On each side of a six-wheeled robot, a guard covers the edge where the deck meets the sloping front plate. On the left it also shields a breather in the hull's side from stones and water thrown by the tyres. Datum: middle axle for x (forward), floor for z.

- Deck edge: upright face 15.9 mm high, top at z = 385, from x = −330 to 125. It can take threads.
- The sloping plate runs from x = 125, z = 357 to x = 160, z = 328; its ends are flush with the deck edge.
- Breather at x = 110, z = 338, 14 mm inboard of the deck edge's plane.
- Keep clear on the right: a service hatch from x = −277 to −81, up to z = 345, and a gas outlet at x = −10, z = 290.
- The tyres' inner faces are 14 mm outside the deck edge.
- Two per robot, 80 a year, outdoors.

With 14 mm to the tyre, the guard has to be flat. I cut it from 3.04 mm 5052 sheet, which leaves 11 mm of running clearance, or about 8 mm over button-head screws. It has no bends or countersinks, so the same piece fits both sides.

The outline is 530 mm long. Along the rear it is only a strip about 20 mm deep that covers the deck's edge. Its lower edge stays some 20 mm above the service hatch.

From x = −38 it drops to z = 275 and forms a broad flap. The flap covers the breather and the ends of the sloping plate. Its slanting rear edge passes more than 20 mm from the gas outlet.

Four 5.5 mm holes at z = 377, half-way up the deck's edge, take M5 screws. The corners are rounded, up to 12 mm at the inner bend of the outline. The sheet is brushed and painted.

The model, in CadQuery:

```python
"""Skirt."""

import cadquery as cq

T3 = 3.04
T16 = 15.88
CLEAR = {3: 3.4, 4: 4.5, 5: 5.5, 6: 6.6, 8: 9, 10: 11, 12: 13.5}  # ISO 273 medium
DECK_Z = 385
DECK_REAR = -330
DECK_FRONT = 125
SKIRT_SCREWS = [(x, DECK_Z - T16 / 2) for x in (-290, -170, 10, 85)]

# corners (x, z, radius)
CORNERS = [
    (DECK_REAR, DECK_Z, 2),
    (DECK_REAR, 366, 2),
    (-38, 364, 12),
    (50, 275, 8),
    (200, 285, 8),
    (200, 325, 8),
    (DECK_FRONT + 3, DECK_Z, 4),
]

skirt = (
    cq.Workplane("XZ")
    .polyline([(x, z) for x, z, r in CORNERS])
    .close()
    .extrude(-T3)
)
for x, z, r in CORNERS:
    skirt = skirt.edges(cq.selectors.NearestToPointSelector((x, T3 / 2, z))).fillet(r)

screw_holes = cq.Workplane("XZ").pushPoints(SKIRT_SCREWS).circle(CLEAR[5] / 2).extrude(-T3)
skirt = skirt.cut(screw_holes)

result = skirt
```
